This open tank holds the water of a benchtop vacuum pump, at least 12 L up to its overflow, and carries the machine when someone lifts it empty (80 N). A deck rests on its rim; the deck's skirt is 389 x 289 mm inside, corner radius 17, and reaches 14 mm below the rim's top. From that top, the pump hangs down 214 mm. On the back, seen from the front, an overflow fitting sits 75 mm right of centre and 40 mm down, and a drain fitting 105 mm right and 199 mm down. Each has an M20 neck and a 30 mm sealing washer. A hose clip's M3 screw goes 55 mm left and 29 mm down. The water may carry some ethanol. We need 5,000 a year.

A seamless vessel in these numbers is a moulding, and PP stands water and ethanol. Walls are 3 mm and lean 5.5°, which frees the core. Inside, 360 x 260 mm at the rim leaves about 13.7 L below the overflow before the pump goes in, and the floor lies 7 mm under the pump.

The rim turns out and down to 387 x 287 mm, so the skirt locates on it with 1 mm a side. The skirt would hide a plain rim from the fingers. At both ends the lip therefore runs on to 21 mm below the top, 7 mm past the skirt, as a grip 100 mm wide at its lower edge. The grips lean outward, so the skirt has only 0.6 mm a side there.

A small step runs round the wall near the base. It would cross the drain's washer, so a pad 70 mm wide with rounded corners keeps the back flat there, over at least 43 mm behind the 30 mm washer. The 20.5 mm port holes and the clip's hole are drilled after moulding, because they lie across the tool's pull. Two low rings form the feet.

The model, in CadQuery:

```python
"""Tank. The origin is at the middle of the feet's underside; z points up, the rim's top is at z = 226 and the back looks toward +y."""

import math
import cadquery as cq

WALL = 3
TANK_W, TANK_D, TANK_H, TANK_R, TANK_LEAN = 366, 266, 226, 20, 5.5
STEP_Z, STEP, HEEL_R, FOOT_H = 26, 1.2, 10, 1.5
RIM_W, RIM_D, RIM_H, RIM_LEAN = 387, 287, 11, 8
HANDLE_W, HANDLE_DROP = 100, 10  # hand grips under the rim at both ends
PORT_HOLE, OVERFLOW, DRAIN, DRAIN_PAD, CLIP, CLIP_EAR = 20.5, (75, 187), (105, 27), 70, (-40, 198), 15  # on the back
DECK_R = 20
RIB = 2.2


def tan(degrees):
    return math.tan(math.radians(degrees))


# The outer face of the back wall; its y runs up the slope.
TANK_BACK = cq.Plane(
    origin=(0, TANK_D / 2 - TANK_H * tan(TANK_LEAN), 0),
    xDir=(-1, 0, 0),
    normal=(0, 1, -tan(TANK_LEAN)),
)
TANK_PORTS = [(-x, up) for x, up in (OVERFLOW, DRAIN)]


def tapered(width, depth, radius, z0, z1, lean, edge=0):
    """A rounded block that leans inward from z0 to z1, where its edge is rounded."""
    less = 2 * abs(z1 - z0) * tan(lean)
    start = cq.Sketch().rect(width, depth).vertices().fillet(radius)
    end = cq.Sketch().rect(width - less, depth - less).vertices().fillet(radius)
    block = (
        cq.Workplane("XY", origin=(0, 0, z0))
        .placeSketch(start, end.moved(cq.Location((0, 0, z1 - z0))))
        .loft(ruled=True)
    )
    if edge:
        block = block.edges(">Z" if z1 > z0 else "<Z").fillet(edge)
    return block


def peg(d, z0, z1, lean):
    """A boss that narrows from z0 to z1."""
    return (
        cq.Workplane("XZ")
        .polyline([(0, z0), (d / 2, z0), (d / 2 - abs(z1 - z0) * tan(lean), z1), (0, z1)])
        .close()
        .revolve(360, (0, 0, 0), (0, 1, 0))
    )


def tank_body(inset):
    step, heel = STEP_Z + inset, (FOOT_H + inset, TANK_LEAN, HEEL_R - inset)
    less = 2 * (inset + (TANK_H - step) * tan(TANK_LEAN))
    body = tapered(TANK_W - 2 * inset, TANK_D - 2 * inset, TANK_R - inset, TANK_H, step, TANK_LEAN)
    body = body.union(
        tapered(TANK_W - less - 2 * STEP, TANK_D - less - 2 * STEP, TANK_R - inset - STEP, step, *heel)
    )
    # the back runs on without its step where the drain sits
    pad = tapered(DRAIN_PAD - 2 * inset, TANK_D / 2 - less, HEEL_R + 2 - inset, step, *heel)
    return body.union(pad.translate((DRAIN[0], TANK_D / 4, 0)))


def handle():
    """The rim's lip, carried down past the deck's skirt."""
    return (
        cq.Workplane("XY", origin=(RIM_W / 2 - WALL, 0, TANK_H - RIM_H))
        .rect(WALL, HANDLE_W + 2 * HANDLE_DROP, centered=(False, True))
        .workplane(offset=-HANDLE_DROP)
        .center(HANDLE_DROP * tan(RIM_LEAN), 0)
        .rect(WALL, HANDLE_W, centered=(False, True))
        .loft(ruled=True)
    )


tank = (
    tapered(RIM_W, RIM_D, DECK_R - 4, TANK_H - RIM_H, TANK_H, RIM_LEAN, 3)
    .cut(tapered(RIM_W - 2 * WALL, RIM_D - 2 * WALL, DECK_R - 7, TANK_H - RIM_H, TANK_H - WALL, RIM_LEAN))
    .union(handle())
    .union(handle().rotate((0, 0, 0), (0, 0, 1), 180))
    .union(tank_body(0))
    .cut(tank_body(WALL))
)
for width, depth in ((280, 170), (140, 85)):  # two foot rings and the sprue's pad
    tank = tank.union(tapered(width, depth, 20, FOOT_H, 0, RIM_LEAN))
    tank = tank.cut(tapered(width - 2 * RIB, depth - 2 * RIB, 20 - RIB, 0, FOOT_H, RIM_LEAN))
tank = tank.union(peg(6, FOOT_H, 0, RIM_LEAN))

ports = cq.Workplane(TANK_BACK).pushPoints(TANK_PORTS).circle(PORT_HOLE / 2).extrude(2 * WALL, both=True)
clip_hole = (
    cq.Workplane(TANK_BACK)
    .pushPoints([(-CLIP[0] + CLIP_EAR, CLIP[1])])
    .circle(1.7)
    .extrude(2 * WALL, both=True)
)

result = tank.cut(ports).cut(clip_hole)
```
